The body of an expulsion fuse holder must insulate 15 kV, contain the gas of an 8 kA arc and join two metal ferrules, outdoors in full sun. It surrounds an arc-quenching liner of 17 mm outside diameter; measured from its lower end, the lower ferrule has a 23 mm bore with a seat at 24.5 mm, opening to 24.4 mm above it, and the upper ferrule's 23 mm bore begins at 199.5 mm and ends at a shoulder at 230.5 mm. Pins of 3 mm cross the ferrules with their axes 11.5 mm off the tube's axis, one at 18 mm and one on each side at 207 mm, and a hookstick can pull the ferrules apart with 200 N; plan for 30,000 a year.

Arc pressure loads the wall mainly round its circumference, so I wind the tube from glass roving in epoxy, directly over the liner, and cure both together. No separate fit is needed at the 17 mm bore.

The outside is 24 mm, which leaves 3.5 mm of wall. Both ends are turned to 22.85 mm, 0.15 mm under the ferrules' bores, to leave room for adhesive.

The lower shoulder sits on the ferrule's seat and sets the length. The upper turned length is 31.5 mm for a 31 mm socket, so the tube's end bottoms there before its shoulder can touch. Half-millimetre chamfers lead both ends in.

The bond alone carries 200 N at about 0.12 MPa on the shorter seat. The pins are a second hold: drilled with the ferrules in place, they cut grooves 1.4 mm deep into the tube's outside and never reach the bore. The outside is painted against the sun. Strength at 8 kA has to be proven by test.

The part in build123d (millimetres):

```python
"""Fuse tube."""

from build123d import *

JOURNAL_END = 37
TUBE_D = 24
TUBE_FOOT = 17.5
TUBE_L = 230.5
TUBE_SEAT_D = 23
TUBE_LEAD = 0.5
LINER_D = 17
TUBE_BOND = 0.15
PIN_D = 3
PIN_OFF = 11.5
SHOULDER_Z = 42
TOGGLE = (6.5, 35.5)
UPPER_Z = 217
UPPER_PIN_Z = 7.5
SOCKET_DEPTH = TUBE_FOOT + TUBE_L - UPPER_Z
TUBE_SEATS = (SHOULDER_Z - TUBE_FOOT, SOCKET_DEPTH + 0.5)  # turned lengths at foot and head
CROSS_PINS = [(-PIN_OFF, TOGGLE[1]), (-PIN_OFF, UPPER_Z + UPPER_PIN_Z), (PIN_OFF, UPPER_Z + UPPER_PIN_Z)]
UP = (Align.CENTER, Align.CENTER, Align.MIN)


def disc(centre, d, plane=Plane.XZ):
    with BuildSketch(plane) as sketch:
        with Locations(centre):
            Circle(d / 2)
    return sketch.sketch


def cross_hole(centre, d):
    extrude(disc(centre, d), 2 * JOURNAL_END, both=True, mode=Mode.SUBTRACT)


with BuildPart() as part:
    Cylinder((TUBE_SEAT_D - TUBE_BOND) / 2, TUBE_L, align=UP)
    chamfer(part.edges().filter_by(GeomType.CIRCLE), TUBE_LEAD)
    with Locations((0, 0, TUBE_SEATS[0])):
        Cylinder(TUBE_D / 2, TUBE_L - sum(TUBE_SEATS), align=UP)
    Hole(LINER_D / 2)
    for x, z in CROSS_PINS:
        cross_hole((x, z - TUBE_FOOT), PIN_D)

result = part.part
```
